At each end of a small quartz flow cell, a gland presses an O-ring on the quartz and brings the liquid in or out. Heights are from the end face of the quartz.

- O-ring: FFKM, 1.5 mm bore, 1.5 mm cord, to be squeezed 20%, with room left to swell.
- Capillary: steel, 1.6 mm outside, on the axis. It ends at 0.2 mm and turns aside from 19 mm up. Its joint with the gland must be tight.
- Holder: a 6.1 mm square hole leads down to the quartz, from a flat face 20 mm wide at 9.5 mm.
- Two M2.5 threads in that face, 13 mm apart; screw heads 5 mm across.
- Pressure 20 bar.
- Water, methanol, ethanol and acetonitrile. Nothing may corrode or dissolve into them.
- The quartz must not touch metal.
- Two per detector, 3,000 a year.

The squeeze should not depend on how hard someone tightens the screws. The flange therefore stops on the holder's face, and the spigot's length does the rest: the floor of the seal's seat ends 1.2 mm above the quartz, which takes 20% off the 1.5 mm cord.

The seat is 5.1 mm wide and 1 mm deep. Down to the quartz, with the capillary as its inner wall, it offers 22 mm³ to 16.7 mm³ of rubber, so it is 75% full and the ring can swell. Its rim, 0.45 mm thick, stays 0.2 mm clear of the quartz. At 2 MPa the rim sees 2 x 2.55 / 0.45 = 11 MPa, little for steel.

Pressure pushes with 2 MPa x 20.4 mm² = 41 N, shared by two screws. The flange is 3 mm thick and 18 mm across, just enough for 5 mm heads at 13 mm.

I turn it from 316, which bears the solvents and can be laser-welded to the capillary without filler. The bore of 1.65 mm leaves only 0.025 mm round that tube. Electropolishing cleans the wetted faces.

CAD program (build123d, mm):

```python
"""Gland. Here z = 0 is the middle of the quartz, 4 mm below the end face from which the brief counts heights."""

from build123d import *

HOLDER_H = 27
CUVETTE = 6
CUVETTE_L = 8
SEAL_GAP = 1.2
SEAL_SEAT = (5.1, 1)
GLAND_D, GLAND_T, GLAND_PITCH = 18, 3, 13
PILOT = 1.65
SEAL_Z = CUVETTE_L / 2 + SEAL_GAP
GLAND_TIP = SEAL_Z - SEAL_SEAT[1]


def opposite(point):
    return [point, (-point[0], -point[1])]


CUT = Mode.SUBTRACT


def level(z):
    return Plane.XY.offset(z)


def discs(d, *points):
    with BuildSketch() as sketch:
        with Locations(*(points or [(0, 0)])):
            Circle(d / 2)
    return sketch.sketch


def prism(sketch, plane, depth, draft=0):
    """A sketch extruded from a plane, narrowing by the draft."""
    with BuildPart() as solid:
        extrude(sketch, abs(depth), dir=(0, 0, 1), taper=draft)
        if depth < 0:
            mirror(about=Plane.XY, mode=Mode.REPLACE)
    return plane.location * solid.part


def turned(*profile):
    """A profile of (diameter, z) revolved about z."""
    with BuildPart() as solid:
        with BuildSketch(Plane.XZ):
            Polygon(*[(d / 2, z) for d, z in profile], align=None)
        revolve()
    return solid.part


seat, tip, flange = SEAL_SEAT[0], GLAND_TIP, HOLDER_H / 2
with BuildPart() as gland:
    add(turned((PILOT, SEAL_Z), (seat, SEAL_Z), (seat, tip), (CUVETTE, tip), (CUVETTE, flange), (GLAND_D, flange), (GLAND_D, flange + GLAND_T), (PILOT, flange + GLAND_T)))
    add(prism(discs(2.9, *opposite((0, GLAND_PITCH / 2))), level(flange), GLAND_T), mode=CUT)

result = gland.part
```
